A floor robot's front caster swivels in its ABS chassis, and this part is the bearing between them. With heights from the underside of the chassis' roof, the chassis has a 10 mm hole running up to 7.5 mm. The acetal fork's flat top lies at −1.3 mm, and its stem, 7 mm across there, narrows by 0.6° a side up to 7.7 mm, where a 12 mm washer retains it. The roller's axle is 17.5 mm below the roof. It carries up to 15 N upward, and a door sill can push it sideways with 25 N. Grit and hair are about, nobody will oil it, and 100,000 are needed a year.

The sideways push governs. Its 25 N acts about 21 mm below the bush's middle, a moment of about 516 N mm. The bush's two halves share it, and the lower one carries about 131 N. On 7 × 4.35 mm that is 4.3 MPa, which dry PA6 takes at a swivel's slow speed. It also slides well on acetal.

I mould it with a 13 mm flange, 1.2 mm thick, that fills the gap between fork and roof and carries the upward load. The bore narrows from 7.2 to 7.0 mm, following the stem's taper, so the play as moulded is near 0.2 mm from end to end. The press fit can close the bore by up to 0.09 mm at its lower end. That leaves at least 0.11 mm there, so the stem still turns freely, and the fork tilts by only about 1°. Outside, only the first 2.9 mm above the flange is a press fit, 10.08 mm in the 10 mm hole. Above that it tapers to 9.6 mm, so it starts easily and isn't squeezed onto the stem along its full length.

The part in OpenSCAD (millimetres):

```openscad
// Caster bush. z is the height above the floor; the underside of the chassis' roof is at z = 30.5.

$fn = 96;

PLAY = 0.2;
CASTER_ROOF = 30.5;
STEM_D = 7;
STEM_TOP = 38.2;

foot = CASTER_ROOF - 1.2;
r = (STEM_D + PLAY) / 2;

module bush() {
    rotate_extrude()
        polygon([
            [r, foot],
            [6.5, foot],
            [6.5, CASTER_ROOF],
            [5.04, CASTER_ROOF],
            [5.04, CASTER_ROOF + 2.9],
            [4.8, STEM_TOP - PLAY],
            [r - 0.1, STEM_TOP - PLAY]
        ]);
}

bush();
```
